The output shaft of a small worm drive carries a wheel, turns an arm and tells a sensor its angle.

Along the axis, with z = 0 at the wheel's mid-plane:

| Neighbour | From | To | Fit |
|---|---|---|---|
| Arm plate | −25 | −21 | 6 mm square hole, one corner cut off by 1.6 mm |
| Bush | −20.9 | −8.9 | 8 mm bore |
| Bronze wheel | −8.8 | 1 | 8 H7 bore, 2.5 mm cross hole at −6 |
| Sensor rotor | 3 | 6 | 6 mm D-bore, flat 2.2 mm from the axis |
| Circuit board | 6 | 7.2 | 6.8 mm hole, which the shaft must clear |
| Bush | 7.5 | 11.5 | 4 mm bore |

- Torque: 4.3 N·m at the wheel, 3.4 N·m at the arm, both ways.
- The arm points to +x. The sides of its square hole lie along x and y, with the cut corner between +x and +y. The sensor's flat faces +x, and the wheel's cross hole runs along x.
- The arm is fitted after the wheel and the 8 mm bush, from the −z end, and must go on one way only. The sensor and the 4 mm bush follow from the +z end.
- Slow swinging through 94°, greased. 1,000 a year.

The diameters step down from the wheel's collar toward the sensor end, so it is a turned part, 36 mm long. Stainless 420 runs well in greased bushes. It withstands damp air, but sweat can pit it, so its end in the arm's hole, under the screw's washer, is greased too.

The wheel's seat is 8.025 mm, a press fit in the 8 H7 bore, against a 10 mm collar that sets its place. At the drawn size the press carries the torque. At the loosest H7/r6 pairing, 0.004 mm of interference, it holds only about 2 N·m, and the spring pin through the cross hole must carry the torque: 4.3 N·m at the 8 mm diameter puts about 540 N on each of its two sections, well within the strength of a 2.5 mm pin. The journals are 0.04 mm under their bushes.

The arm's end is milled to a 5.97 mm square with one corner cut off, which fixes the arm's angle to the sensor's flat. A solid 6 mm square sees about 76 MPa of shear at 3.4 N·m. The M3 thread in its end, 7.8 mm deep, takes some of that section, but the margin is ample. A screw there draws the plate against the shoulder.

CAD program (CadQuery, mm):

```python
"""Main shaft. It runs in a bush on each side of the worm wheel, whose press seat and spring pin carry the torque."""

import cadquery as cq

LEAD_IN = 0.3
WHEEL_WEB = 2
WHEEL_HUB = (13, -8.8)
WHEEL_PIN_Z = -6
WHEEL_PRESS, SHAFT_COLLAR = 0.025, 10  # the wheel is pressed on, H7/r6, up to a collar
SPRING_PIN = (2.5, 12)
SHAFT_D, SHAFT_SQUARE, SHAFT_KEY, RUN_PLAY, KEY_PLAY = 8.0, 6.0, 1.6, 0.04, 0.03
CAP_BUSH = (4, 7, 4)
CAP_BUSH_Z = 7.5
PLATE_T = 4
PLATE_TOP = -21
BOARD_T = 1.2
BOARD_Z = 6
SENSOR = (16, 15, 3)
SENSOR_SHAFT = 6.0
SENSOR_FLAT = 2.2


def turned(profile):
    """A round piece about Z from corners (diameter, z)."""
    points = [(diameter / 2, z) for diameter, z in profile]
    return cq.Workplane("XZ").polyline(points).close().revolve(360, (0, 0), (0, 1))


def rounded_ends(steps, edge=LEAD_IN):
    """Corners (diameter, z) of a shaft from its steps (diameter, from, to), with both ends chamfered alike, or each by its own size."""
    corners = [corner for diameter, start, end in steps for corner in ((diameter, start), (diameter, end))]
    (first, bottom), (last, top) = corners[0], corners[-1]
    low, high = edge if isinstance(edge, tuple) else (edge, edge)
    return [(0, bottom), (first - 2 * low, bottom), (first, bottom + low), *corners[1:-1], (last, top - high), (last - 2 * high, top), (0, top)]


def square(across, key=0.0):
    """Corners of a square; with a key, one of them is cut off, so that it fits one way only."""
    half = across / 2
    return [(-half, -half), (half, -half), *([(half, half - key), (half - key, half)] if key else [(half, half)]), (-half, half)]


def flats(corners, start, end):
    """What milling that section takes off a shaft."""
    return cq.Workplane("XY", origin=(0, 0, start)).circle(2 * SHAFT_D).polyline(corners).close().extrude(end - start)


PLATE_UNDER = PLATE_TOP - PLATE_T
SENSOR_NECK, SENSOR_TOP, SHAFT_TAP_L = BOARD_Z - SENSOR[2] - 1, BOARD_Z + BOARD_T, 8
SHAFT_PROFILE = rounded_ends([(SHAFT_D - RUN_PLAY, PLATE_UNDER + 0.2, WHEEL_HUB[1]), (SHAFT_D + WHEEL_PRESS, WHEEL_HUB[1] + LEAD_IN, WHEEL_WEB / 2), (SHAFT_COLLAR, WHEEL_WEB / 2, SENSOR_NECK),
                              (SENSOR_SHAFT - RUN_PLAY, SENSOR_NECK, SENSOR_TOP), (CAP_BUSH[0] - RUN_PLAY, SENSOR_TOP, CAP_BUSH_Z + CAP_BUSH[2] - 0.4)])

sensor_flat = cq.Workplane("XY", origin=(SENSOR_FLAT - RUN_PLAY / 2, 0, SENSOR_NECK)).box(SHAFT_D, SHAFT_D, SHAFT_D, centered=(False, True, False))
cross_pin = cq.Workplane("YZ", origin=(0, 0, WHEEL_PIN_Z)).circle(SPRING_PIN[0] / 2).extrude(SHAFT_D, both=True)
tap = cq.Workplane("XY", origin=(0, 0, PLATE_UNDER)).circle(1.5).extrude(SHAFT_TAP_L)  # M3

shaft = (
    turned(SHAFT_PROFILE)
    .cut(flats(square(SHAFT_SQUARE - KEY_PLAY, SHAFT_KEY), PLATE_UNDER, PLATE_TOP))
    .cut(sensor_flat)
    .cut(cross_pin)
    .cut(tap)
)

result = shaft
```
